A drone's battery hangs below a frame plate in an open cradle. Design the upright that carries one side of it. The same piece, turned round, serves the other side, so 600 a year.

Datum: the frame plate's top face, at the centre of its 140 mm wide (x) by 85 mm long (y) opening. M3 threads in the plate wait at x 80, y ±33.5. The pack is 132 mm wide and slides in between the two uprights. A separate floor joins them below; its flange's outer face is at x 67, with M4 bolts at y ±28, z -210, and reaches down to z -217. The upright must pass through the opening from above. On one side a latch housing also stands on the plate fixing, with an 80 mm long foot under the same two screws.

Each upright carries 45 N in a hard landing. Outdoor use, chemicals, weight matters.

It is an L of 1.5 mm 5052-H32 sheet, laser-cut and bent once. A lip lies on the frame plate, so the load hangs on the lip, with the two M3 screws only keeping it in place. The upright's faces are at x 67 and 68.5. That leaves the pack 1 mm of room and the opening's edge 1.5 mm.

A single U for both sides and floor would have legs of 200 mm on a base of about 137 mm. When the second leg is bent, the first would swing into the press brake's punch. Separate sides avoid that.

The bend is the most loaded place: 45 N in the middle of the upright's sheet, acting 2.25 mm from the opening's edge, where the lip begins to bear, gives 3.4 MPa over 80 mm of width. The upright itself is only in tension, so three windows of 32 x 44 mm are cut out. They save about 16 g and leave 48 mm of width, at less than 1 MPa. The 80 mm width also gives the latch housing its full foot.

The model, in build123d:

```python
"""Cradle side. Hangs by its lip on the frame plate, whose top face is at z = 512 here; x and y start at the centre of the plate's opening."""

from math import atan2, degrees, radians, tan
from build123d import *

ARM_Z = 483                          # height of the arms' axes
CLEAR = {3: 3.4, 4: 4.5, 5: 5.5}     # clearance holes
FORK_GAP, PLATE_T = 50, 4
DECK_Z = ARM_Z + FORK_GAP / 2 + PLATE_T
WELL_Y = 153.5
INNER_BOLT_X = 80
RIM_SCREWS = [(side * INNER_BOLT_X, y) for side in (1, -1) for y in (120, 187)]
CRADLE_T, CRADLE_Z, CRADLE_HALF, CRADLE_L, CRADLE_LIP, CRADLE_SKIRT = 1.5, 312, 68.5, 80, 88, 17
CUT = Mode.SUBTRACT
Z = Vector(0, 0, 1)


def rod(at, along, d, length, mode=Mode.ADD, draft=0):
    """A round feature that starts at a point; with draft it narrows on its way."""
    plane = Plane(at, z_dir=along)
    far = d / 2 - length * tan(radians(draft))
    add(Solid.make_cone(d / 2, far, length, plane) if draft else Solid.make_cylinder(d / 2, length, plane), mode=mode)


def hole(at, along, d, depth, draft=0):
    rod(at, along, d, depth, CUT, draft)


def cross_hole(at, along, d, reach=60):
    hole(Vector(at) - along * reach, along, d, 2 * reach)


def strip(points, plane, thickness, radius):
    """The section of a bent sheet, from the corners of its middle line."""
    with BuildSketch(plane) as sketch:
        with BuildLine():
            FilletPolyline(*points, radius=radius + thickness / 2)
            offset(amount=thickness / 2, side=Side.BOTH, kind=Kind.ARC)
        make_face()
        for end, before in ((points[0], points[1]), (points[-1], points[-2])):
            with Locations(Location(end, degrees(atan2(end[1] - before[1], end[0] - before[0])))):
                Rectangle(thickness, 2 * thickness, align=(Align.MIN, Align.CENTER), mode=CUT)
    return sketch.sketch


CRADLE_WINDOW, CRADLE_WINDOW_ZS = (32, 44, 8), (350, 414, 478)
CRADLE_BOLTS = [(y, CRADLE_Z - 10) for y in (28, -28)]


def cradle_line():
    x = CRADLE_HALF - CRADLE_T / 2
    return [(CRADLE_LIP, DECK_Z + CRADLE_T / 2), (x, DECK_Z + CRADLE_T / 2), (x, CRADLE_Z - CRADLE_SKIRT)]


with BuildPart() as part:
    extrude(strip(cradle_line(), Plane.XZ, CRADLE_T, CRADLE_T), CRADLE_L / 2, both=True)
    with BuildSketch(Plane.YZ):
        with Locations(*[(0, z) for z in CRADLE_WINDOW_ZS]):
            RectangleRounded(*CRADLE_WINDOW)
        with Locations(*CRADLE_BOLTS):
            Circle(CLEAR[4] / 2)
    extrude(amount=CRADLE_HALF, mode=CUT)
    for x, y in RIM_SCREWS[:2]:
        cross_hole((x, y - WELL_Y, DECK_Z), Z, CLEAR[3], 4)

result = part.part
```
